One short side of a transformer core's window opens to let coils on. This piece lines that side while it is closed, and serves as the stop against which the ribbon layers are laid back. It must come out and go back by hand, without glue or fasteners.

Datum: the taped window face of the opening side, x = 0, on the window's centre line.

- The taped legs are 107.7 mm apart. The tape runs from x = 8.65 to 23.65 mm, where a coating begins that must stay uncovered.
- A steel liner on each leg ends at x = 6.55 mm, under this piece. The window's corners have an inside radius of 6.4 mm.
- The ribbon is 142 mm wide.
- The coils need 105 mm clear between the legs, and all room beyond x = 2.5 mm.
- Oiled, with a friction of 0.17, it must hold five times its own weight.
- It works at up to 110 °C.
- Yearly need: 3,000.

Friction alone has to hold this piece, so it is made as a spring: a short U of 0.3 mm grain-oriented electrical steel, 142 mm wide. It is cut by laser and formed over one mandrel.

The drawn shape is the fitted one. Free, the back arches into the window at 135 mm radius and each corner stands 5 degrees further open than drawn; springing the legs in pulls the back flat. That bends the sheet to about 144 MPa and presses each heel on its tape with 16 N. Together they hold about 5 N, some ten times the liner's weight.

The legs lean out by 1.5 degrees, so that only the heels bear. The last 4 mm turn inward by 9 degrees, to ride over the ends of the steel liner when the piece is pushed in, and to take a fingernail when it is drawn out. The tips end where the coating starts, and leave 105.8 mm clear for the coils.

The corners are 6.4 mm inside, like the window's. The tips' outer corners are rounded to 2 mm, to spare tape and hands.

The model, in build123d:

```python
"""Joint liner. Lines the joint yoke. Springing its legs in pulls its arched back flat, as drawn; each heel then presses on its leg tape with 16 N."""

from math import radians, tan
from build123d import *

RIBBON_W = 142
WINDOW_L, WINDOW_W, WINDOW_R = 183, 108, 6.4  # inside the main liner; joint liner, tapes and epoxy leave 180 x 105 clear for the coils
SHEET_T = 0.3  # this liner, and the main liner on the legs
LEAD_L, LEAD_ANGLE, LEAD_R = 4, 9, 1  # the joint liner's tips turn inward, to ride over the main liner's ends and to take a fingernail
LINER_CORNER = 2  # their corners are rounded, to spare tapes and hands
LINER_SPLAY = 1.5  # degrees that its legs lean out, so that only their heels bear
COAT_END_X = -68  # from the window's middle: the coating ends here against the leg tapes, which the joint liner just covers
TAPE_T = 0.15
YOKE_IN_X = -WINDOW_L / 2 - SHEET_T  # the joint yoke's first ribbon


def liner_line():
    """The middle of the sheet in half the joint liner, as fitted: back, corner, leg, heel and tip."""
    x = SHEET_T / 2
    heel = Vector(COAT_END_X - YOKE_IN_X - TAPE_T - LEAD_L, WINDOW_W / 2 - TAPE_T - x)
    with BuildLine(mode=Mode.PRIVATE) as line:
        FilletPolyline((x, 0), (x, heel.Y - (heel.X - x) * tan(radians(LINER_SPLAY))), heel, radius=WINDOW_R + x)
        Line(heel, heel + (LEAD_L, -LEAD_L * tan(radians(LEAD_ANGLE))))
        fillet(line.vertices().sort_by_distance(heel)[0], LEAD_R + x)
    return line.edges().sort_by(Axis.X)


line = liner_line()
with BuildPart() as liner:
    with BuildSketch():
        trace(line, line_width=SHEET_T)
        mirror(about=Plane.XZ)
    extrude(amount=RIBBON_W)
    fillet(liner.edges().filter_by(Plane.XY).group_by(Axis.X)[-1], LINER_CORNER)

result = liner.part
```
